We need the footing under a robot's pedestal, 500 a year. Take the robot's vertical axis as datum. Four square feet of 300 mm stand on the footing, centred 475 mm out both ways, and are welded down. Rails join the legs above them: their inner faces are 400 mm from the axis, their undersides 165 mm above the footing.

Pedestal, robot and load weigh 1,800 kg. At peak torque the arm tips the lot with 22 kN m, in any direction. It should stay down by weight, with the site's M20 anchors as reserve for hard stops. The hall gives us 2,400 x 2,800 mm. The floor is concrete, dusty and hosed down, and people walk round the edge.

The 1,800 kg alone would need a half-width of 1.25 m to resist 22 kN m, more than the hall allows on the short side. So the footing must add weight as well as width.

A plain S235 plate of 2,120 x 2,440 x 20 does both. It weighs 2.12 x 2.44 x 0.02 x 7,850 = 812 kg, and (1,800 + 812) x 9.81 x 1.06 m = 27 kN m. If everything bore on one far edge, 595 mm beyond the feet, the plate would see about 108 MPa, spread over its width.

Laser cutting makes the outline and the eight anchor holes in one pass. The 22 mm holes clear M20. They lie at 285 and 400 mm from the axis, 29 mm clear of the feet, which leaves room for the weld. The rails partly cover them from above, so the concrete is drilled beforehand. Corners have a radius of 12, and the upper edge is broken 0.5 for shoes and hands.

The part in CadQuery (millimetres):

```python
"""Floor plate."""

import cadquery as cq

EDGE_BREAK = 0.5  # chamfers on cut edges that a hand meets
FLOOR_PLATE = (2120, 2440, 20)
ANCHORS, ANCHOR_D = [(sx * a, sy * b) for a, b in ((285, 400), (400, 285)) for sx in (1, -1) for sy in (1, -1)], 22  # for the site's M20 anchors

plate = (
    cq.Workplane("XY")
    .box(*FLOOR_PLATE, centered=(True, True, False))
    .edges("|Z")
    .fillet(12)
    .faces(">Z")
    .edges()
    .chamfer(EDGE_BREAK)
    .faces(">Z")
    .workplane(origin=(0, 0, 0))
    .pushPoints(ANCHORS)
    .hole(ANCHOR_D)
)

result = plate
```
